Thirty times a year a subsea arm's housing needs a floor that joins its two side plates and carries the boom at the mouth, where a pad of 36 × 76 × 4.9 mm, held 2.9 mm proud, presses down with 18 kN. Taking the middle of the upper face's rear edge as datum, the side plates' inner faces are 43 mm to each side, with grooves 3 mm deep from 0 to 13 mm down and 9 mm screw holes 8 mm down at 9, 100, 200, 300, 398 and 464 mm forward; the mouth is at 483 mm, with a frame's M4 screw 7 mm down. When the arm stands upright, a 64 mm cylinder barrel comes close underneath, its axis 38 mm down at 26 mm and 46 mm down at 268 mm.

Two demands meet here: thick edges for M8 threads and keys, and a thin middle for the barrel. The barrel's top comes within 6 mm of the upper face. A channel 52 mm wide and 13 mm deep runs in from the rear, leaves a 4 mm web, and clears the barrel by 2 mm over its top. The barrel is wider than the channel, and passes the channel's lower edges with only about 1.4 mm to spare.

The plate is 17 mm thick. Its keys are 13 mm high and stand 3 mm into the side plates. At the mouth each takes 9 kN, about 80 MPa over the pad's length. The screws sit in the keys, so the keys' tips bear and the shoulders stay 0.3 mm clear.

Ahead of the channel two pockets, 7 mm deep, save weight. The pad's recess is 2 mm deep and open to the front. A shallow flute crosses the underside near the mouth.

Beside the channel the tapped holes' eight 6.8 mm cores run right through into it, 20 mm from the keys' tips, and are deburred there; the threads are 17 mm deep. Blind cores, 19.5 mm deep, would end 0.5 mm from the channel's wall, which may bulge, and an ordinary drill's point, 2 mm long, would break through it. The plate is milled from 6061-T6 and anodised.

The part in build123d (millimetres):

```python
"""Bottom plate. X runs forward and Z up from the pin that the arm pitches on; the brief's datum lies at (62, 0, 8)."""

import math
from build123d import *

COARSE = {3: 0.5, 4: 0.7, 5: 0.8, 6: 1, 8: 1.25, 10: 1.5}
BOOM_V = 58
INSIDE_Y = 43
MOUTH_U = 545
FLOOR_V = (-9, 8)
PLATES_U = 62
SCREW_U, SCREW_V = (71, 162, 262, 362, 460, 526), (0, 120)
FLOOR_KEY = (-5, 8)
KEY_DEPTH = 3
SEAT_RELIEF = 0.3  # top and bottom plate bear only on the level that their screws go into; the other stands this far clear
POCKET_R = 7
POCKET_FILLET = 4
FLOOR_FLUTE = (533, 542, 2)  # across the bottom plate's front: from, to and depth
FLOOR_POCKET = 7
CHANNEL = (52, 13)
CHANNEL_CORE = (6.8, 22)  # diameter and depth of the M8 cores beside the channel: they come out through its wall, 20 from the keys' tips
FRAME_THREAD = 9.5
PAD = (36, 76, 4.9)
PAD_R = 6.5
PAD_RECESS = 2
FRAME_SCREWS = [(y, v) for y in (-48, 48) for v in (-43, 43)] + [(0, -57), (0, 57)]
WAYS = {"+X": (1, 0, 0), "-X": (-1, 0, 0), "+Y": (0, 1, 0), "-Y": (0, -1, 0), "+Z": (0, 0, 1), "-Z": (0, 0, -1)}


def belt(*wheels):
    """The outline of a belt led anticlockwise round wheels (x, y, r): r > 0 is a boss, r < 0 a hollow, 0 a sharp corner."""
    runs, edges = [], []
    for (x0, y0, r0), (x1, y1, r1) in zip(wheels, (*wheels[1:], wheels[0])):
        way = math.atan2(y1 - y0, x1 - x0) - math.asin((r1 - r0) / math.hypot(x1 - x0, y1 - y0))
        along, right = Vector(math.cos(way), math.sin(way)), Vector(math.sin(way), -math.cos(way))
        runs.append((Vector(x0, y0) + right * r0, Vector(x1, y1) + right * r1, along))
    for (start, end, along), (following, _, _) in zip(runs, (*runs[1:], runs[0])):
        edges.append(Edge.make_line(start, end))
        if (following - end).length > 1e-6:
            edges.append(Edge.make_tangent_arc(end, along, following))
    return Face(Wire(edges))


def outline(*corners):
    """A polygon of corners (x, y) or (x, y, fillet radius), anticlockwise."""
    wheels = []
    for before, corner, after in zip((corners[-1], *corners), corners, (*corners[1:], corners[0])):
        at, r = Vector(*corner[:2]), corner[2] if len(corner) > 2 else 0
        come, go = (at - Vector(*before[:2])).normalized(), (Vector(*after[:2]) - at).normalized()
        centre = at + (go - come).normalized() * (r / math.sqrt((1 + come.dot(go)) / 2))
        wheels.append((centre.X, centre.Y, math.copysign(r, come.cross(go).Z)))
    return belt(*wheels)


def panel(x0, y0, x1, y1, r=0):
    return outline((x0, y0, r), (x1, y0, r), (x1, y1, r), (x0, y1, r))


def prism(sketch, axis, start, end, mode=Mode.ADD):
    """Extrudes a sketch from start to end along an axis. The sketch lies in (y, z) for X, (x, z) for Y and (x, y) for Z."""
    plane = {"X": Plane.YZ.offset(start), "Y": Plane.XZ.offset(-start), "Z": Plane.XY.offset(start)}[axis]
    return extrude(plane * sketch, amount=end - start, dir=WAYS["+" + axis], mode=mode)


def facing(point, way):
    return Location(Plane(point, z_dir=WAYS.get(way, way)))


def holes(points, way, *steps):
    """Holes at points of a face that looks this way; each step is (diameter, depth)."""
    for d, depth in steps:
        with Locations([facing(p, way) for p in points]):
            Cylinder(d / 2, depth, align=(Align.CENTER, Align.CENTER, Align.MAX), mode=Mode.SUBTRACT)


def tapped(d, depth, pitch=None):
    """The steps of a blind tapped hole: the thread, and the core two pitches deeper."""
    pitch = pitch or COARSE[d]
    return (d, depth), (round(d - pitch + 0.01, 1), depth + 2 * pitch)


def rim(builder, axis, end=-1):
    """The edges of the outermost faces along an axis."""
    return builder.faces().filter_by(axis).group_by(axis)[end].edges()


def pad_outline(u, across, play=0.0, beyond=0):
    """A wear pad that begins at u, or with play its recess; those at the mouth run out, so that their pads slide out behind the frame."""
    return panel(u - play, across - PAD[1] / 2 - play, u + PAD[0] + play + beyond, across + PAD[1] / 2 + play, PAD_R + play)


FRONT_PAD_U = MOUTH_U - PAD[0]


def cross_plate(inner, outer, key, screw_v, bays, depth):
    """A top or bottom plate: pockets on its outer face between the screws, a wear pad's recess on its inner one."""
    out, on_keys = math.copysign(1, outer - inner), key[0] < screw_v < key[1]
    shoulder, tip = (INSIDE_Y - SEAT_RELIEF, INSIDE_Y + KEY_DEPTH) if on_keys else (INSIDE_Y, INSIDE_Y + KEY_DEPTH - SEAT_RELIEF)
    with BuildPart() as plate:
        prism(panel(PLATES_U, -shoulder, MOUTH_U, shoulder), "Z", inner, outer)
        prism(panel(PLATES_U, -tip, MOUTH_U, tip), "Z", *key)
        for start, end in bays:
            with BuildPart(mode=Mode.SUBTRACT) as room:
                prism(panel(start + 8, 8 - INSIDE_Y, end - 8, INSIDE_Y - 8, POCKET_R), "Z", outer, outer - out * depth)
                fillet(rim(room, Axis.Z, 0 if out > 0 else -1), POCKET_FILLET)
        prism(pad_outline(FRONT_PAD_U, 0, 0.05, 10), "Z", inner, inner + out * PAD_RECESS, Mode.SUBTRACT)
        for way, side in (("+Y", 1), ("-Y", -1)):
            holes([(u, side * (INSIDE_Y + KEY_DEPTH), screw_v) for u in SCREW_U], way, *tapped(8, 14 + KEY_DEPTH))
        holes([(MOUTH_U, 0, BOOM_V + v) for y, v in FRAME_SCREWS if y == 0 and v * out > 0], "+X", *tapped(4, FRAME_THREAD))
    return plate.part


with BuildPart() as plate:
    add(cross_plate(*FLOOR_V[::-1], FLOOR_KEY, SCREW_V[0], [(SCREW_U[3] + 14, SCREW_U[4]), SCREW_U[4:]], FLOOR_POCKET))
    prism(panel(0, -CHANNEL[0] / 2, SCREW_U[3] + 16, CHANNEL[0] / 2, 8.5), "Z", FLOOR_V[0], FLOOR_V[0] + CHANNEL[1], Mode.SUBTRACT)  # room for the pitch barrel
    for way, side in (("+Y", 1), ("-Y", -1)):
        holes([(u, side * (INSIDE_Y + KEY_DEPTH), SCREW_V[0]) for u in SCREW_U[:4]], way, CHANNEL_CORE)
    prism(panel(FLOOR_FLUTE[0], 8 - INSIDE_Y, FLOOR_FLUTE[1], INSIDE_Y - 8, 4), "Z", FLOOR_V[0], FLOOR_V[0] + FLOOR_FLUTE[2], Mode.SUBTRACT)

result = plate.part
```
